- This part stays on a cleanroom wall and carries a moulded wand holder, which must come off by sliding up.
- Datum: wall face z = 0; y = 0 at the level of two M4 tapped holes, 20 mm apart; y is up. Button heads are 7.6 mm across.
- The holder's 45° ledge hangs on it between y 18.4, z 10.7 and y 20.2, z 12.5, with about 10.9 mm free between the ledge's ribs.
- An M3 lock screw pushes upward at z 5; its tip ends at y −13.9. Its bush ends at y −18.2 and needs 2.5 mm of free travel upward.
- The holder's side walls are 34 mm apart at the wall, closing 1° a side. Its rim has a recess 36 mm wide and 1.1 mm deep, from y −8.2 to 5.4, to keep this part in place in transit.
- Loads at the ledge: 50 N down with 50 N outward, plus up to 61 N lasting preload each way.
- Wiped with water and isopropanol; conducts static to the wall. Yearly need: 3,000.

The ledge has to keep the holder up and inward, and the screw has to pull it down and inward, so I use a flat base with two flanges that sit at 45° under the holder. The upper one narrows to a 10 mm tongue that fits between the ledge's ribs; the screw tip runs under the lower one.

Bent to 45°, the flanges would only touch the ledge and the screw tip, with no preload. So I bend each flange 1.3° flatter, at 43.7° to the wall, and the last 0.8 mm of the screw's travel springs them to 45°. Unsprung, the lower flange's tip lies at y −15.4, which leaves the bush 2.8 mm of travel upward.

The worst section is beside the screw heads: (50 × 15.5 + 50 × 11.6) N mm / 5.55 mm³ = 244 MPa, or about 540 MPa with the full preload. That calls for hard-rolled 301 stainless, here 1 mm thick.

Hard strip needs a generous bend, so the inside radius is 4 mm. About 11 mm of flat remains between the bends, enough for the 7.6 mm heads.

The 33.3 mm width guides the holder within about 0.2 mm a side. Two ears, 35.5 mm across, sit in the rim's recess.

At 3,000 a year I laser-cut and bend it, with no die to pay for. Tumbling takes off the burrs and passivation guards the cut edges.

CAD program (build123d, mm):

```python
"""Mounting plate. The wall face is z = 0 and +y is up; the screw holes, the brief's y = 0, lie at y = 26.36 here."""

from math import radians, tan
from build123d import *

def rise(angle):
    return tan(radians(angle))


LOCK_Z = 5
LOCK_D = 3
LOCK_L = 10
POINT = 1 / 8  # the chamfer at a screw's tip, in diameters
BUSH_Y = 2.5
PLATE_T, BEND_R, SPLAY = 1, 4, 45  # the splay to which the flanges are sprung under the holder
PLATE_FREE = 1.3  # degrees by which each flange is made flatter than that, for the preload
PLATE_W, PLATE_CORNER_R = 33.3, 3  # it locates the body between its side walls, within 0.2 a side
TONGUE_Y, TONGUE_Z = 46.6, 12.5  # the edge of its tip nearest the wall, when sprung
TONGUE_W = 10
TONGUE_L = 4.5
TONGUE_R = 0.8
FLANGE_Z = 7.5  # of the low flange's tip, when sprung
LOW_BEND_Y = BUSH_Y + LOCK_L + (LOCK_Z + LOCK_D * (0.5 - POINT)) / rise(SPLAY)
HIGH_BEND_Y = TONGUE_Y - TONGUE_Z / rise(SPLAY)
FLANGE_Y = LOW_BEND_Y - FLANGE_Z / rise(SPLAY)
# The tips as made, turned back about the bends; X and Y here are the part's y and z
FLANGE_TIP = Vector(LOW_BEND_Y, 0) + Vector(FLANGE_Y - LOW_BEND_Y, FLANGE_Z).rotate(Axis.Z, PLATE_FREE)
TONGUE_TIP = Vector(HIGH_BEND_Y, 0) + Vector(TONGUE_Y - HIGH_BEND_Y, TONGUE_Z).rotate(Axis.Z, -PLATE_FREE)
TONGUE = Plane(Location((0, TONGUE_TIP.X, TONGUE_TIP.Y), (SPLAY - PLATE_FREE, 0, 0)))
WALL_HOLE_D, WALL_PITCH = 4.5, 20  # ISO 273 medium for M4
WALL_HOLE_Y = (LOW_BEND_Y + HIGH_BEND_Y) / 2
WALL_HOLES = [(side * WALL_PITCH / 2, WALL_HOLE_Y) for side in (-1, 1)]
EARS_W = 35.5
EAR_L = 8
EAR_R = 0.5

def corners(width):
    return [e for e in plate.edges() if abs(e.length - PLATE_T) < 0.01 and abs(2 * abs(e.center().X) - width) < 0.01]

with BuildPart() as plate:
    with BuildSketch(Plane.YZ):
        with BuildLine():
            FilletPolyline((FLANGE_TIP.X, FLANGE_TIP.Y), (LOW_BEND_Y, 0), (HIGH_BEND_Y, 0), (TONGUE_TIP.X, TONGUE_TIP.Y), radius=BEND_R + PLATE_T)
            offset(amount=PLATE_T, side=Side.LEFT)
        make_face()
    extrude(amount=PLATE_W / 2, both=True)
    with BuildSketch(TONGUE), GridLocations(PLATE_W, 0, 2, 1):
        Rectangle(PLATE_W - TONGUE_W, 2 * TONGUE_L)
    extrude(amount=PLATE_T, mode=Mode.SUBTRACT)
    fillet(corners(PLATE_W), PLATE_CORNER_R)
    fillet(corners(TONGUE_W), TONGUE_R)
    with Locations((0, WALL_HOLE_Y, PLATE_T / 2)):
        Box(EARS_W, EAR_L, PLATE_T)
    fillet(plate.edges().filter_by(Axis.Z), EAR_R)
    with Locations(*WALL_HOLES):
        Hole(WALL_HOLE_D / 2)

result = plate.part
```
